A hollow stainless shaft slides in two small bearings and has to be held there endwise, yet come out by hand while its gear is being adjusted. This part holds it. The shaft's end has an M8 x 0.5 thread. The bearing's inner ring is 9.9 mm outside and turns with the shaft at about 100 rpm; the rest of the bearing stands still. From the ring's face there are 3 mm of length before the next part, inside a 14 mm bore. Another shaft will later run through the hollow one, and the tightening tool can only come in along the bore. It takes light gear thrust, and is secured for good after the last adjustment. Eight are needed a year.

There is no room for a spanner from the side, so this is a round nut with two slots for a tubular key that reaches in along the bore. It is 13 mm across, 0.5 mm clear of the bore all round, and 2.5 mm tall, 0.5 mm short of the next part. At 0.5 mm pitch that height still gives about five turns of thread.

A raised nose, 9.6 mm across and 0.4 mm high, touches only the 9.9 mm inner ring. Without it the nut's face would rub on the part of the bearing that stands still.

I choose brass because the nut goes on and off several times, and a fine stainless thread on stainless tends to seize. It is turned from bar, with pressing face and thread cut in one chucking so that the nut pulls square. The slots are milled, and thread locker secures it at the end.

The model, in build123d:

```python
"""Wave nut. The shaft's axis is Z; the inner ring's face lies at z = -45.5, and the nut reaches from there toward -z, where the key comes from."""

from math import hypot
from build123d import *

COVER_BACK = -54.5
WAVE_BEARINGS = (-41.5, -45.5)
NUT_R, NUT_Z, NUT_SLOT = 6.5, (-48, WAVE_BEARINGS[1]), (2.2, 5.2)  # two slots for a tubular key: width, and radius of their floor
WAVE_NUT = [(4, NUT_Z[0]), (NUT_R, NUT_Z[0], 0.3), (NUT_R, NUT_Z[1] - 0.4), (4.8, NUT_Z[1] - 0.4), (4.8, NUT_Z[1]), (4, NUT_Z[1])]  # it clamps the inner rings alone


def corners(rows):
    """A turned outline with its chamfers worked in."""
    points = []
    for before, (r, z, *size), after in zip(rows[-1:] + rows, rows, rows[1:] + rows):
        for other in (before, after) if size else ():
            share = size[0] / hypot(other[0] - r, other[1] - z)
            points.append((r + share * (other[0] - r), z + share * (other[1] - z)))
        if not size:
            points.append((r, z))
    return points


def half_section(rows):
    return Face(Wire.make_polygon([(r, 0, z) for r, z in corners(rows)]))


def notches(width, floor, angles):
    """Round-ended slots that run outward from the radius floor."""
    with BuildSketch() as sketch:
        for angle in angles:
            with PolarLocations(floor + 1.5 * width, 1, angle):
                SlotOverall(3 * width, width)
    return sketch.sketch


Z = Vector(0, 0, 1)
CUT = Mode.SUBTRACT

with BuildPart() as nut:
    revolve(half_section(WAVE_NUT), Axis.Z)
    extrude(notches(*NUT_SLOT, [0, 180]), COVER_BACK, dir=Z, mode=CUT)

result = nut.part
```
